At the end of a robot's levelling rod, two taper roller bearings sit on a 30 mm pin. Something has to hold the outermost inner ring on the pin against about 2 kN along the axis. From that ring's outer face, the pin ends 1 mm inside, with an M10 thread in its centre (in one of the four, a hole for a long M10 screw) and a peeled shim, 28 mm across, on its end to set the preload. A fixed cover closes the housing 10 mm outside the ring's face; its 44 mm bore begins at 7 mm. The ring's face is 42 mm across. The room is filled with grease. Four rod ends per robot make 800 a year.

A thick disc with one central screw does it. At 39 mm across it covers most of the ring's 42 mm face, and passes into the cover's 44 mm bore with 2.5 mm to spare all round. The shim stops it on the pin, so the screw can be tightened fully without overloading the rollers.

Height is the tight direction. A cap head would not fit over a useful disc in 10 mm, so the screw is countersunk. An M10 head needs a 22.4 mm cone, 5.7 mm deep. In 8 mm of thickness that leaves 2.3 mm under it, of which 1.5 mm is straight 11 mm bore and 0.8 mm its chamfer, and 2 mm of air to the cover.

I turn it from C45 bar from both ends, so that both faces are machined, and blacken it.

The part in CadQuery (millimetres):

```python
"""Rod washer."""

import cadquery as cq

LEAD_IN = 0.8
WASHER_T = 8
SUNK_M10 = 22.4

result = (
    cq.Workplane("XY")
    .circle(39 / 2)
    .extrude(WASHER_T)
    .faces(">Z")
    .edges()
    .chamfer(LEAD_IN)
    .faces(">Z")
    .workplane(origin=(0, 0, WASHER_T))
    .cskHole(11, SUNK_M10, 90)
    .faces("<Z")
    .edges()
    .chamfer(LEAD_IN)
)
```
